A hydraulic motor on the inner side of a flail head's 10 mm end plate slides in slots to tension three V-belts, and this part, 120 a year, clamps it from the outer side and takes the push of the tensioning screw. From the motor's axis, with x toward the driven shaft, the flange's two M10 bolts come through from inboard at y = ±53.2 mm; the slot for its pilot is 83 mm wide and runs from x = -61.5 to 59.5; and the screw pushes back along x at y = 30 on an 8 mm thick welded pad, which may reach x = 70. The pulley's 50 mm hub passes through the part, its rim starts 18 mm out from the end plate, and the belts pull with about 3.4 kN amid dust and chaff.

Nuts on the outer side would hide behind the pulley, where no socket reaches, and an open-ended spanner would have to be held on them from the side, in the 18 mm gap. So the part is itself the nut: a 15 mm S355 plate with two tapped M10 holes. The motor's bolts are then turned from inboard only, and get 1.5 diameters of thread.

The thickness also has a ceiling. The pulley's rim starts 18 mm out, so 15 mm leaves 3 mm to run in. A 54 mm hole clears the hub by 2 mm all round.

The outline is laser cut. Toward the driven shaft it ends in a blunt nose at x = 62, whose straight edge takes the welded pad at y = 30. The other end is a 48 mm radius. In the working position the plate covers the pilot's slot to within 1.5 mm, which keeps most chaff out of the head's end.

CAD program (CadQuery, mm):

```python
"""Motor plate. Slides with the motor, outside the end plate, and covers the slot. The motor's bolts go into it, and the jack screw bears on the pad at its nose."""

from math import acos, atan2, cos, degrees, dist, radians, sin
import cadquery as cq

SAE_A = (82.55, 106.4)  # pilot, bolt centres
MOTOR_PLATE_T, MOTOR_PLATE_NOSE = 15, 62


def polar(r, angle, centre=(0, 0)):
    return centre[0] + r * cos(radians(angle)), centre[1] + r * sin(radians(angle))


def runs_of(wheels):
    """The straight runs of a band that goes clockwise round the wheels: start and end."""
    runs = []
    for (a, ra), (b, rb) in zip(wheels, wheels[1:] + wheels[:1]):
        out = degrees(atan2(b[1] - a[1], b[0] - a[0]) + acos((ra - rb) / dist(a, b)))
        runs.append((polar(ra, out, a), polar(rb, out, b)))
    return runs


def loop(wheels):
    """What a band round the wheels encloses."""
    runs = runs_of(wheels)
    outline = cq.Workplane("XY").moveTo(*runs[0][0])
    for (_, end), (following, _) in zip(runs, runs[1:] + runs[:1]):
        outline = outline.lineTo(*end).tangentArcPoint(following, relative=False)
    return outline.close()


ear, nose = SAE_A[1] / 2, MOTOR_PLATE_NOSE - 10
result = (
    loop([((-12, 0), 48), ((0, ear), 12), ((nose, 40), 10), ((nose, -40), 10), ((0, -ear), 12)])
    .extrude(MOTOR_PLATE_T)
    .faces(">Z")
    .workplane(origin=(0, 0, MOTOR_PLATE_T))
    .hole(2 * 27)
    .pushPoints([(0, ear), (0, -ear)])
    .hole(10)
)
```
